- Fixed foot of a robot arm. It carries the upright turning joint, that joint's motor and the incoming connectors. Datum: turning axis and pedestal top.
- Pedestal: four M10 on a 160 mm square, two 6 mm pins 184 apart.
- Joint gear: flange seat at height 220, twelve M5 on a 132 circle, body 115 across and 32.5 deep.
- Motor: 80 square, 128 long, shaft up, 74.7 behind the axis. Its plate bears upward at height 153, with four M4 screws 56 x 91 apart.
- Connector panel: 120 x 172, centred at height 96, 160 behind the axis, with six M4 screws in two columns 107 apart, 72 from one to the next.
- Hatch plate under the foot: 224 x 122 and 2 thick, centred 40 behind the axis. It bears upward at height 5, with four M4 screws 212 x 60 apart.
- Inside, screwed on from below at height 102: the harness clip, M5, 24 ahead of the axis and 35.5 to the right, and an earth terminal, M4, 12 behind and 44 to the left.
- Zeroing: a 6 mm gauge pin goes in from the left at height 211, through the turntable's skirt into the base.
- The turntable's skirt turns above, 102 in inner radius, from height 200.5.
- Stop pin: shank 24 x 28, 132 behind, standing on height 190. A crash pushes it sideways with 10 kN, 34 higher.
- Drive peaks: 433 N·m tilting, 395 N·m twisting.
- Indoors; 1,500 a year.

The base is a hollow housing with seats at both ends, so it is an A356 gravity die casting with one sand core. Most machining is done from the top and the bottom.

A cone with 8.5 mm walls leads the load from gear to foot. Tilting at 433 N·m pulls each of two M10 screws with 433 / (2 × 0.16) = 1.35 kN, and the foot is 17 thick under their heads.

The top's rim lies at 197.5, below the skirt. From there the top rises 4 to a neck 150 across, which goes on up inside the skirt to the gear's seat, so spilt liquid has to climb to reach the joint.

Behind the cone a box 130 wide holds the connectors and adds room for the motor. The motor goes in through a hatch in the foot and is screwed up against two ledges. The stop pin sits in a boss 40 across, and a rib 14 wide ties that boss to both side walls of the box, because the box's 6 mm roof alone would have to take the crash moment.

The model, in build123d:

```python
"""Base. It stands on four screws and two dowels, and holds the J1 drive and the connectors."""

import math
from functools import cache
from typing import NamedTuple
from build123d import *

J2_X, J2_Z = 30, 395
UPPER_ARM = 445
STOCK = 1.5  # on the faces of a casting that are machined
CORED = 4  # a cored hole is this much under its bore
PRINT = 18  # a core runs this far into the die
DRAFT = math.tan(math.radians(1.5))
SEAM = 0.6  # gap round the plate that closes the hatch
LEAD_IN = 0.5  # chamfer on bores, spigots and shaft ends
PITCH = {3: 0.5, 4: 0.7, 5: 0.8, 6: 1, 8: 1.25}
X, Y, Z = Vector(1, 0, 0), Vector(0, 1, 0), Vector(0, 0, 1)
LEFT, RIGHT = 1, -1


class Holes(NamedTuple):
    """Like holes that enter the metal at points, against way. A counterbore (diameter, height) stands on each point."""
    points: list
    way: Vector
    d: float
    depth: float
    kind: str = "drill"  # or "tap", "ream"
    through: bool = False
    counterbore: tuple = ()


class Bore(NamedTuple):
    """A machined round pocket whose mouth lies at a point and looks along way; a seat is H7 and has a lead-in."""
    at: Vector
    way: Vector
    d: float
    depth: float
    seat: bool = True
    start: float = 0  # diameter that is open already


class Gear(NamedTuple):
    """A strain wave unit with its crossed roller bearing. The flange stands on z = 0 and the output looks up."""
    flange: tuple  # diameter, thickness
    bolts: tuple  # circle, count, thread
    body: tuple  # diameter, depth below the flange
    race: float  # diameter of the bearing above the flange
    output: tuple  # diameter, height of its face
    taps: tuple  # in the output: circle, count, thread
    shaft: tuple  # input: diameter, bore, height of its lower end
    pin: tuple  # the hole for a diamond pin in the output, on its -x side: circle, diameter, depth
    hub: tuple = ()  # on a hollow input: diameter, circle, thread
    stub: float = 0  # on a solid input: length of its keyed end, up to the shoulder
    first: float = None  # angle of the first bolt, if the bolts don't straddle the x axis

    @property
    def well(self):
        """Height of the floor under the output."""
        return self.output[1] - 3 * self.taps[2] - 4

    @property
    def key(self):
        """Height of the middle of the key in a solid input."""
        return self.shaft[2] + self.stub - 0.5 - WRIST_KEY[1] / 2

    def bolt_ring(self, centre, way):
        return ring(centre, way, *self.bolts[:2], self.first)

    def pin_hole(self, centre, way, wall):
        """The reamed hole for its diamond pin, through the wall of the link that it drives."""
        return Holes(ring(centre, way, self.pin[0], 1, 180), way, self.pin[1], wall, "ream", True)


class Belt(NamedTuple):
    """A round-tooth belt drive."""
    pitch: float
    width: float
    driven: int
    driver: int
    teeth: int
    play: float = 1  # on each side, between the flanges of the motor's pulley

    def radius(self, count):
        return count * self.pitch / (2 * math.pi)

    @property
    def span(self):
        """Distance between the two shafts."""
        step, span = self.radius(self.driven) - self.radius(self.driver), self.teeth * self.pitch / 2
        for _ in range(20):
            a = math.asin(step / span)
            span = ((self.teeth - (self.driven + self.driver) / 2) * self.pitch / 2 - step * a) / math.cos(a)
        return span


class Clip(NamedTuple):
    """A rubber-lined P-clip: the hole of its screw, the way from there to its loop, its bore, and how far it stands above the hole."""
    tap: Holes
    toward: Vector
    bore: int
    lift: float = 0


def frame(origin, way, x=None):
    """A place whose z axis points along way."""
    return Location(Plane(origin, x_dir=x or (Y if abs(way.X) > 0.9 else X), z_dir=way))


def ring(centre, way, circle, count, start=None):
    """Points on a bolt circle; they straddle the x axis unless start says otherwise."""
    first = 180 / count if start is None else start
    return [(frame(centre, way) * Rot(0, 0, first + k * 360 / count) * Pos(circle / 2, 0, 0)).position for k in range(count)]


def at_x(x, places):
    return [Vector(x, y, z) for y, z in places]


def at_z(z, places):
    return [Vector(x, y, z) for x, y in places]


def corners(u, v, du, dv):
    return [(u + a * du, v + b * dv) for a, b in ((1, 1), (-1, 1), (-1, -1), (1, -1))]


J1_GEAR = Gear((147, 11), (132, 12, 5), (115, 32.5), 115, (97, 25), (72, 12, 5), (44, 36, -39.5), (72, 6, 8.5), (54, 45, 4))
J1_BELT = Belt(5, 12, 40, 32, 66)
WRIST_KEY = (2, 10)
MOTOR_PLATE_T = 6
BASE_WALL = 9
BASE_TOP, BASE_LOW_R, BASE_TOP_R, NECK_R = 197.5, 98, 108, 75
FOOT, FOOT_T, FOOT_CORNER, FOOT_HOLES, FOOT_PINS = 200, 18, 20, 160, 184
FOOT_SEAT = (86, 109, 80, 17)  # round flats under the mounting screws: x and y of the middle, diameter, height
BOX_X, BOX_HALF, BOX_TOP = -160, 65, 188
J1_SEAT = 220
J1_MOTOR_Z = 147
J1_MOTOR_X = -J1_BELT.span
HATCH = (-140, 60, 55)  # opening in the foot: x from, x to, half width
HATCH_LAP = (12, 6)
HATCH_DEPTH = 5
PANEL = (120, 172, 96)
WINDOW = (94, 148)
STOP_X = -132
STOP_Z = 190
STOP_SHANK = (24, 28)
STOP_BOSS, STOP_RIB = 40, (14, 24)  # the rib that ties the boss to both walls: width, depth below the top of the box
BRACKET_Z = 102  # two brackets on the wall, for the harness and the earth
J1_BORE = Bore(Z * J1_SEAT, Z, J1_GEAR.body[0], J1_SEAT - BASE_TOP + BASE_WALL + 3, start=J1_GEAR.body[0] - CORED)
J1_GEAR_TAPS = Holes(J1_GEAR.bolt_ring(J1_BORE.at, Z), Z, 5, 11, "tap")
STOP_BORE = Bore(Vector(STOP_X, 0, STOP_Z), Z, *STOP_SHANK, start=STOP_SHANK[0] - CORED)
J1_PLATE_TAPS = Holes(at_z(J1_MOTOR_Z + MOTOR_PLATE_T, corners(J1_MOTOR_X, 0, 28, 45.5)), -Z, 4, 10, "tap", True, (10, STOCK))
HATCH_TAPS = Holes(at_z(HATCH_DEPTH, corners((HATCH[0] + HATCH[1]) / 2, 0, (HATCH[1] - HATCH[0] + HATCH_LAP[0]) / 2, 30)), -Z, 4, 10, "tap", True)
PANEL_TAPS = Holes(at_x(BOX_X, [(y, PANEL[2] + z) for y in (-53.5, 53.5) for z in (-72, 0, 72)]), -X, 4, 9, "tap", True)
BASE_CLIP = Clip(Holes([Vector(24, -35.5, BRACKET_Z)], -Z, 5, 9, "tap", True, (12, STOCK)), -Y, 17)
BASE_EARTH = Holes([Vector(-12, 44, BRACKET_Z)], -Z, 4, 9, "tap", True, (12, STOCK))
FOOT_BOLTS = Holes(at_z(0, corners(0, 0, FOOT_HOLES / 2, FOOT_HOLES / 2)), -Z, 12, FOOT_T + 1, through=True)  # for M10
FOOT_DOWELS = Holes(at_z(0, [(0, FOOT_PINS / 2), (0, -FOOT_PINS / 2)]), -Z, 6, 8, "ream")
SHOULDER_WALL = 6
TABLE_R = 108
CHEEK_IN = 42.5
J2_CENTRE = Vector(J2_X, 0, J2_Z)
ARM_WALL = 6
HUB_HALF = 41
SLOT_HALF = 56
J3_CENTRE = Z * UPPER_ARM
ELBOW_WALL = 5
ELBOW_HALF = 54.5
TINE_IN = 41.2
TINE_FACE = 47
WRIST_HALF = 40
CARTRIDGE_BOSS = (54, 0.5)
ZERO_Z = 211
ZERO_R = {"J2": 75.5, "J3": 54, "J5": 38.5}
J3_ZERO = Z.rotate(Axis.Y, 45) * ZERO_R["J3"]
ZERO_HOLES = {"base": Holes([Vector(0, NECK_R, ZERO_Z)], Y, 6, 7, "ream"),
              "skirt": Holes([Vector(0, TABLE_R, ZERO_Z)], Y, 6, SHOULDER_WALL + 0.5, "ream", True),
              "cheek": Holes([J2_CENTRE + Vector(0, CHEEK_IN, -ZERO_R["J2"])], -Y, 4, SHOULDER_WALL, "ream", True),
              "hub": Holes([Vector(0, HUB_HALF, -ZERO_R["J2"])], Y, 4, 6, "ream"),
              "arm tine": Holes([J3_CENTRE + J3_ZERO - Y * SLOT_HALF], Y, 5, ARM_WALL, "ream", True),
              "elbow": Holes([J3_ZERO - Y * ELBOW_HALF], -Y, 5, ELBOW_WALL + 2, "ream", True),
              "forearm tine": Holes([Vector(-ZERO_R["J5"], -TINE_FACE - STOCK, 0)], -Y, 4, TINE_FACE + STOCK - TINE_IN, "ream", True),
              "wrist": Holes([Vector(-ZERO_R["J5"], CARTRIDGE_BOSS[1] - WRIST_HALF, 0)], -Y, 4, 5, "ream")}


def side(y):
    """The x-z sketch plane at y."""
    return Plane.XZ.offset(-y)


def belt_line(circles, inset=0.0):
    """The closed line that runs round the circles, moved inward by inset."""
    circles = [(Vector(x, y), r - inset) for x, y, r in circles]
    runs = []
    for (a, ra), (b, rb) in zip(circles, circles[1:] + circles[:1]):
        out = (b - a).normalized().rotate(Axis.Z, -math.degrees(math.acos((ra - rb) / (b - a).length)))
        runs.append((a + out * ra, b + out * rb))
    edges = []
    for (p, q), (following, _) in zip(runs, runs[1:] + runs[:1]):
        edges += [Edge.make_line(p, q), Edge.make_tangent_arc(q, (q - p).normalized(), following)]
    return Wire(edges)


def box_outline(x0, x1, z0, z1, r):
    return [(x1 - r, z1 - r, r), (x0 + r, z1 - r, r), (x0 + r, z0 + r, r), (x1 - r, z0 + r, r)]


def drafted(circles, half):
    """An outline from y = -half to half, which grows by the draft toward the parting in the middle."""
    return Solid.make_loft([side(y) * belt_line(circles, (abs(y) - half) * DRAFT) for y in (-half, 0, half)], True)


def rounded_polygon(points):
    """A face through corners (u, v) or (u, v, radius)."""
    with BuildSketch() as sketch:
        Polygon(*[c[:2] for c in points], align=None)
        for c in points:
            if len(c) > 2:
                fillet(sketch.vertices().sort_by_distance((c[0], c[1], 0))[0], c[2])
    return sketch.face()


def prism(plane, points, low, high):
    """A rounded polygon on a plane, drawn out from low to high along its normal."""
    return Solid.extrude(plane.offset(low) * rounded_polygon(points), plane.z_dir * (high - low))


def oblong(u0, u1, v0, v1, r):
    return [(u1, v1, r), (u0, v1, r), (u0, v0, r), (u1, v0, r)]


def block(x0, x1, y0, y1, z0, z1):
    return Solid.make_box(abs(x1 - x0), abs(y1 - y0), abs(z1 - z0), Plane((min(x0, x1), min(y0, y1), min(z0, z1))))


def rod(at, way, d, low, high, taper=0.0):
    """A round bar along way from low to high, measured from at; with a taper it is d across at high and grows toward low."""
    plane = Plane(Vector(at) + way * low, x_dir=Y if abs(way.X) > 0.9 else X, z_dir=way)
    return Solid.make_cone(d / 2 + taper * (high - low), d / 2, high - low, plane) if taper else Solid.make_cylinder(d / 2, high - low, plane)


def turned(profile, place=Location()):
    """A profile (radius, z) or (radius, z, fillet) revolved about z."""
    return place * Solid.revolve(Plane.XZ * rounded_polygon(profile), 360, Axis.Z)


def core_pin(at, way, d, low, high):
    """A round core across the pull, whose end is pointed so that its print leaves the die."""
    return turned([(0, low), (d / 2, low), (d / 2, high), (0, high + d / 8)], frame(at, way))


def drill_depth(holes):
    """A blind thread is drilled three pitches deeper than it is tapped."""
    return holes.depth + (3 * PITCH[holes.d] if holes.kind == "tap" and not holes.through else 0)


def cutter(feature):
    """The room that a bore, or one hole of a pattern, leaves."""
    r, deep = feature.d / 2, feature.depth
    if isinstance(feature, Bore):
        mouth = [(r + LEAD_IN, 0.5), (r + LEAD_IN, 0), (r, -LEAD_IN)] if feature.seat else [(r, 0.5)]
        return turned([(0, 0.5), *mouth, (r, -deep), (0, -deep)])
    wide, high = feature.counterbore or (0, 0)
    mouth = [(0, high + 0.5), (wide / 2, high + 0.5), (wide / 2, 0), (r, 0)] if wide else [(0, 0.5), (r, 0.5)]
    if feature.kind == "tap" and not feature.through:
        core = r - PITCH[feature.d] / 2
        return turned([*mouth, (r, -deep), (core, -deep), (core, -drill_depth(feature)), (0, -drill_depth(feature))])
    deep += 0.5 * feature.through
    return turned([*mouth, (r, -deep), (0, -deep)])


def machine(*features):
    """Cuts bores and hole patterns into the part that is being built."""
    for feature in features:
        with Locations(*[frame(p, feature.way) for p in ([feature.at] if isinstance(feature, Bore) else feature.points)]):
            add(cutter(feature), mode=Mode.SUBTRACT)


class Casting(NamedTuple):
    """A casting before it is machined: its outside, the room that its sand cores leave (with their prints), and what stands in that room."""
    outside: Part
    room: Part
    bosses: list

    @property
    def core(self):
        return self.room.cut(*self.bosses) if self.bosses else self.room


def pour(casting):
    """Adds the raw casting to the part that is being built."""
    add(casting.outside)
    add(casting.core, mode=Mode.SUBTRACT)


def bosses_at(holes, d, length, rise=STOCK):
    """A boss behind each hole of a pattern."""
    return [rod(p, holes.way, d, -length, rise) for p in holes.points]


@cache
def base_casting():
    half, floor = FOOT / 2, HATCH_DEPTH + HATCH_TAPS.depth
    with BuildPart() as outside:
        # the foot
        add(drafted(box_outline(-half, half, -STOCK, FOOT_T, 3), half))
        add(prism(Plane.XY, oblong(-half - 2, half + 2, -half - 1, half + 1, FOOT_CORNER), -9, 30), mode=Mode.INTERSECT)
        # the cone, with the neck for the J1 gear
        add(turned([(0, 4), (BASE_LOW_R - 1, 4), (BASE_TOP_R, BASE_TOP, 2), (NECK_R, BASE_TOP + 4, 3), (NECK_R, J1_SEAT + STOCK),
                    (0, J1_SEAT + STOCK + 4)]))
        # the connector box, with the boss of the J1 stop
        box = drafted(box_outline(BOX_X - STOCK, -50, -STOCK + 0.2, BOX_TOP, 8), BOX_HALF)
        add(box.fillet(4, [e for e in box.edges() if abs(e.center().Y) > BOX_HALF - 0.1]))
        r = STOP_BOSS / 2
        add(turned([(0, BOX_TOP - 4), (r + 1, BOX_TOP - 4), (r, STOP_Z + STOCK), (0, STOP_Z + STOCK + 1)], Pos(STOP_X, 0, 0)))
    top, inner = BASE_TOP - BASE_WALL, BOX_HALF - SHOULDER_WALL
    stop_core = core_pin(STOP_BORE.at, Z, STOP_BORE.start, -STOP_BORE.depth - 2, PRINT / 2)
    with BuildPart() as room:
        add(turned([(0, floor), (BASE_LOW_R - BASE_WALL, floor, 8), (BASE_TOP_R - BASE_WALL, top, 6), (0, top + 3)]))
        box = block(BOX_X + PANEL_TAPS.depth, -40, -inner, inner, floor, BOX_TOP - SHOULDER_WALL)
        add(box.fillet(3, box.edges()))
        # openings: neck, hole of the stop, hatch in the foot, window behind the panel
        add([core_pin(Z * top, Z, J1_BORE.start, -5, J1_SEAT - top + PRINT), stop_core])
        add(drafted(box_outline(HATCH[0], HATCH[1], -PRINT - 6, floor + 4, 3), HATCH[2]))
        add(drafted(box_outline(BOX_X - PRINT - 4, BOX_X + 14, PANEL[2] - WINDOW[1] / 2, PANEL[2] + WINDOW[1] / 2, 3), WINDOW[0] / 2))
    z = J1_MOTOR_Z + MOTOR_PLATE_T
    # two ledges carry the motor plate
    ledges = [prism(Plane.XY, [(J1_MOTOR_X - 36, 36 * s, 4), (J1_MOTOR_X + 36, 36 * s, 4), (J1_MOTOR_X + 36, 93 * s), (-84, 57 * s), (-86, 61 * s),
                               (J1_MOTOR_X - 36, 61 * s)],
                    z + 1, z + J1_PLATE_TAPS.depth) for s in (1, -1)]
    brackets = [prism(Plane.XY, oblong(p.X - 9, p.X + 9, *sorted((p.Y - 8 * s, BASE_TOP_R * s)), 5), p.Z + 1,
                      p.Z + holes.depth) + bosses_at(holes, 11.6, 5)
                for holes, s in ((BASE_CLIP.tap, RIGHT), (BASE_EARTH, LEFT)) for p in holes.points]
    wide, deep = STOP_RIB
    rib = prism(Plane.XZ, oblong(STOP_X - wide / 2, STOP_X + wide / 2, BOX_TOP - deep, BOX_TOP + wide, 4), -BOX_HALF, BOX_HALF)
    stop = (rod(STOP_BORE.at, Z, STOP_BOSS, -STOP_BORE.depth, -4) + rib) - stop_core
    return Casting(outside.part, room.part, [*ledges, *brackets, *bosses_at(J1_PLATE_TAPS, 9.6, 5), stop])


def hatch_outline(gap=0.0):
    lap, half = HATCH_LAP[0] + gap, HATCH[2] + HATCH_LAP[1] + gap
    return oblong(HATCH[0] - lap, HATCH[1] + lap, -half, half, 10 + gap)


with BuildPart() as base:
    pour(base_casting())
    add([block(-200, 200, -200, 200, -20, 0), block(-90, 90, -90, 90, J1_SEAT, 260), block(-200, BOX_X, -90, 90, -20, 200),
         rod(STOP_BORE.at, Z, STOP_BOSS + 4, 0, 9)], mode=Mode.SUBTRACT)
    add(prism(Plane.XY, hatch_outline(SEAM), -1, HATCH_DEPTH), mode=Mode.SUBTRACT)
    x, y, d, high = FOOT_SEAT
    add([rod(p, Z, d, 0, 4) for p in at_z(high, corners(0, 0, x, y))], mode=Mode.SUBTRACT)
    machine(J1_BORE, J1_GEAR_TAPS, STOP_BORE, J1_PLATE_TAPS, BASE_CLIP.tap, BASE_EARTH, HATCH_TAPS, PANEL_TAPS, FOOT_BOLTS, FOOT_DOWELS,
            ZERO_HOLES["base"])

result = base.part
```
